20,000 a year: a sprung terminal for one end of a 14 mm lithium-ion cell, four to a robot.

Datum: the circuit board's top face and the middle plane of the slot in the plastic holder. The cell's axis is 8.5 mm up and its end stands 2.6 mm from that plane. The end may be a cap only 7 mm across. Cells can slide 0.6 mm either way before they reach a stop, and contact must never break.

The plastic holder has a slot 10.05 mm wide and 0.6 mm thick, from 1.5 to 15.5 mm up, open at the top, with a 7 mm gap in both its walls, toward the cell and outward. A crush rib on each side of the gap presses a 0.3 mm plate against the outer wall. Below 1.5 mm, an opening 5.8 mm wide leads outward to a solder pad that ends 3.5 mm from the datum plane.

It carries 2 A and goes through reflow. Aim for 5 to 10 N on the cell.

One strip has to be spring, anchor and solder foot, so I stamp it from 0.3 mm stainless 301 in a progressive die. It is tin plated, because bare stainless won't solder.

The plate is 10 mm wide and fills the slot's width, and a barb 0.25 mm high on each edge bites when it is pulled up. The leaf is cut from the plate's own middle, so it costs no extra strip. With a cell in place it leans out at 21 degrees and turns back at a rounded knee that meets the cell 11 mm up, on the cap. The model shows it so, but the die must form it to 28 degrees, with the knee 3.7 mm from the datum plane. Formed to 21 degrees, it would be pushed back only 0.15 mm, for about 1 N, and a sliding cell would lose contact.

The cell pushes the leaf back 1.1 mm, for an estimated 7.5 N. A 0.6 mm slide away therefore never breaks contact. The root sees 7.5 N x 7.7 mm on a 5.2 x 0.3 mm section, about 740 MPa, and 1,140 MPa with the cell against its stop. That needs hard-rolled strip. The leaf tapers to 1.6 mm to spread the bending, and all bends have a 1.2 mm inside radius.

The model, in CadQuery:

```python
"""Cell contact. Origin on the board under the plate's inner face, which lies on the slot's middle plane; the foot points to +x and the leaf to -x.
The leaf is drawn as a cell holds it, at 21 degrees; it is formed to 28."""

import math
import cadquery as cq

CELL_L = 49
CONTACT_X, CONTACT_T, CONTACT_W, CONTACT_H, CONTACT_R = 27.1, 0.3, 10, 15.5, 1.2
CONTACT_SEAT = CONTACT_R + CONTACT_T
FOOT_L, CONTACT_K, BARB, BARB_Z = 3.3, 0.5, 0.25, (3, 4.2)
LEAF_W, LEAF_TIP_W, LEAF_ROOT, LEAF_SLOT = 5.2, 1.6, 3.3, 0.5
LEAF_ANGLE, LEAF_TIP_ANGLE, LEAF_TIP_L = 21, 45, 1.6
LEAF_BITE = 0.15


def leaf_run():
    """Straight length of the contact's leaf, from its root bend to the knee that meets the cell."""
    rise, a = CONTACT_X - CELL_L / 2 + LEAF_BITE, math.radians(LEAF_ANGLE)
    return (rise - (2 * CONTACT_R + CONTACT_T) * (1 - math.cos(a))) / math.sin(a)


def leaf_blank():
    """Length of the leaf in the flat."""
    return leaf_run() + LEAF_TIP_L + math.radians(2 * LEAF_ANGLE + LEAF_TIP_ANGLE) * (CONTACT_R + CONTACT_K * CONTACT_T)


mid, bend, lean = CONTACT_T / 2, CONTACT_R + CONTACT_T / 2, math.radians(LEAF_ANGLE)
tip_lean = math.radians(LEAF_TIP_ANGLE)
root_z = LEAF_ROOT + bend * math.sin(lean)
knee_z = root_z + leaf_run() * math.cos(lean)

leaf_path = (
    cq.Workplane("XZ")
    .moveTo(mid, LEAF_ROOT)
    .threePointArc(
        (mid - bend * (1 - math.cos(lean / 2)), LEAF_ROOT + bend * math.sin(lean / 2)),
        (mid - bend * (1 - math.cos(lean)), root_z),
    )
    .polarLine(leaf_run(), 90 + LEAF_ANGLE)
    .tangentArcPoint((bend * (math.cos(lean) - math.cos(tip_lean)), bend * (math.sin(lean) + math.sin(tip_lean))))
    .line(LEAF_TIP_L * math.sin(tip_lean), LEAF_TIP_L * math.cos(tip_lean))
    .wire()
)
leaf = (
    cq.Workplane("XY", origin=(0, 0, LEAF_ROOT))
    .rect(CONTACT_T, LEAF_W, centered=(False, True))
    .sweep(leaf_path)
)
for s in (-1, 1):  # the leaf tapers, so that it bends evenly
    flank = [(s * LEAF_W / 2, root_z), (s * LEAF_TIP_W / 2, knee_z), (s * LEAF_TIP_W / 2, CONTACT_H), (s * LEAF_W / 2, CONTACT_H)]
    leaf = leaf.cut(cq.Workplane("YZ").polyline(flank).close().extrude(CONTACT_W, both=True))

plate = (
    cq.Workplane("YZ", origin=(0, 0, CONTACT_SEAT))
    .rect(CONTACT_W, CONTACT_H - CONTACT_SEAT, centered=(True, False))
    .extrude(CONTACT_T)
    .edges("|X")
    .fillet(0.3)
)
for s in (-1, 1):
    barb = [(s * CONTACT_W / 2, BARB_Z[0]), (s * (CONTACT_W / 2 + BARB), BARB_Z[1]), (s * CONTACT_W / 2, BARB_Z[1])]
    plate = plate.union(cq.Workplane("YZ").polyline(barb).close().extrude(CONTACT_T))
window = (
    cq.Workplane("YZ", origin=(0, 0, LEAF_ROOT))
    .rect(LEAF_W + 2 * LEAF_SLOT, leaf_blank() + LEAF_SLOT, centered=(True, False))
    .extrude(CONTACT_T)
)
reliefs = (  # bend reliefs
    cq.Workplane("YZ", origin=(0, 0, LEAF_ROOT))
    .rarray(LEAF_W + LEAF_SLOT, 1, 2, 1)
    .slot2D(2 * LEAF_SLOT, LEAF_SLOT, 90)
    .extrude(CONTACT_T)
)
plate = plate.cut(window).cut(reliefs)

foot_path = (
    cq.Workplane("XZ")
    .moveTo(mid, CONTACT_SEAT)
    .threePointArc(
        (mid + bend * (1 - math.sqrt(0.5)), CONTACT_SEAT - bend * math.sqrt(0.5)),
        (mid + bend, mid),
    )
    .lineTo(FOOT_L, mid)
    .wire()
)
foot = (
    cq.Workplane("XY", origin=(0, 0, CONTACT_SEAT))
    .rect(CONTACT_T, LEAF_W, centered=(False, True))
    .sweep(foot_path)
)

result = plate.union(leaf).union(foot)
```
